The wearer commands each step with a button in the crutch's grip. Its radio board needs a housing on the back of the tube, closed by a lid we already have; two crutches a machine, 80 housings a year.

Datum: the tube's axis, midway between its two fixing threads; y up, z backward.

- Tube: 22 mm, with M4 threads in its back at y ±46.
- Grip: a 20 mm stem leaves forward at y +8; its thicker sleeve begins 18 mm ahead of the axis. The button's leads come out of the tube's back at y +8.
- Board: 28 × 78 mm, centred, holes 20 × 70 apart for 2.2 mm screws. Leads pass under it. Its USB-C socket faces right at y −8, 3.2 mm behind the board's front face; the plug's body is 12 × 6.5.
- Lid: 36 × 130 mm, landing at z 30, with 2.9 mm screws at y ±58.

Crutches get dropped.

The housing grips the tube like a saddle, so that a fall loads its cheeks and not only two screws. The saddle is 22.2 mm wide with cheeks 6.9 mm thick. It is open to the front, which lets the grip's 20 mm stem pass, and the cheeks end 3 mm short of the sleeve.

Behind the tube a 3 mm floor carries the electronics room, 16 mm deep with 2 mm walls. Four posts hold the board 5 mm off the floor, for the button's leads, which enter through a 5 mm hole. A 12.6 × 7 mm window in the right wall admits the charging plug.

Saddle and posts would draw from a two-part mould, but the side window would need a slide; 80 a year are sintered in PA12 and painted. The nylon also takes the small tapping screws directly, in 1.7 and 2.3 mm pilot holes.

The part in build123d (millimetres):

```python
"""Crutch housing."""

from build123d import *

PCB_T = 1.6
TUBE_D = 22
GRIP_Z = 960
POD_Z = 952
POD_L = 130
POD_W = 36
POD_FRONT = 15
POD_FLOOR = -14
POD_SPLIT = -30
POD_WALL = 2
POD_SCREW_PITCH = 92
POD_LID_PITCH = 116
POD_BOARD_X = -19
CRUTCH_BOARD_HOLES = (20, 70)
CRUTCH_PLUGS = {"cell": (-6, -24), "button": (6, -24), "charge": (10.4, -8)}
CLEAR = {2.5: 2.9, 3: 3.4, 4: 4.5, 5: 5.5, 6: 6.6}
PILOT = {2.2: 1.7, 2.9: 2.3}


def grid(pitches, x=0, y=0):
    return [(x + i * pitches[0] / 2, y + j * pitches[1] / 2) for i in (-1, 1) for j in (-1, 1)]


def bore(points, d, z0, z1):
    """Round holes along z, from z0 to z1."""
    with Locations(*[(x, y, (z0 + z1) / 2) for x, y in points]):
        Cylinder(d / 2, abs(z1 - z0), mode=Mode.SUBTRACT)


def post(points, d, z0, z1):
    with Locations(*[(x, y, (z0 + z1) / 2) for x, y in points]):
        Cylinder(d / 2, abs(z1 - z0))


POD_SCREWS = [(0, s * POD_SCREW_PITCH / 2) for s in (-1, 1)]
POD_LID_SCREWS = [(0, s * POD_LID_PITCH / 2) for s in (-1, 1)]


def pod_outline(inset, z):
    with BuildSketch(Plane.XY.offset(z)) as outline:
        RectangleRounded(POD_W - 2 * inset, POD_L - 2 * inset, 5 - inset)
    return outline.sketch


with BuildPart() as housing:
    extrude(pod_outline(0, -POD_FRONT), POD_FRONT - POD_SPLIT)
    extrude(pod_outline(POD_WALL, -POD_FLOOR), -POD_SPLIT, mode=Mode.SUBTRACT)
    with BuildSketch(Plane.XZ):  # saddle for the tube
        with Locations((0, -TUBE_D / 2 - 0.1)):
            SlotOverall(2 * TUBE_D + 0.2, TUBE_D + 0.2, rotation=90)
    extrude(amount=POD_L, both=True, mode=Mode.SUBTRACT)
    post(POD_LID_SCREWS, 8, -POD_FLOOR, -POD_SPLIT)
    bore(POD_LID_SCREWS, PILOT[2.9], -POD_SPLIT - 10, -POD_SPLIT)
    post(grid(CRUTCH_BOARD_HOLES), 5.5, -POD_FLOOR, -POD_BOARD_X)
    bore(grid(CRUTCH_BOARD_HOLES), PILOT[2.2], -POD_BOARD_X - 6, -POD_BOARD_X)
    bore(POD_SCREWS, CLEAR[4], 0, -POD_SPLIT)
    bore([(0, GRIP_Z - POD_Z)], 5, 0, -POD_SPLIT)  # the button's leads
    with Locations((POD_W / 2, CRUTCH_PLUGS["charge"][1], PCB_T + 1.6 - POD_BOARD_X)):  # for a USB-C plug
        Box(3 * POD_WALL, 12.6, 7, mode=Mode.SUBTRACT)

result = housing.part
```
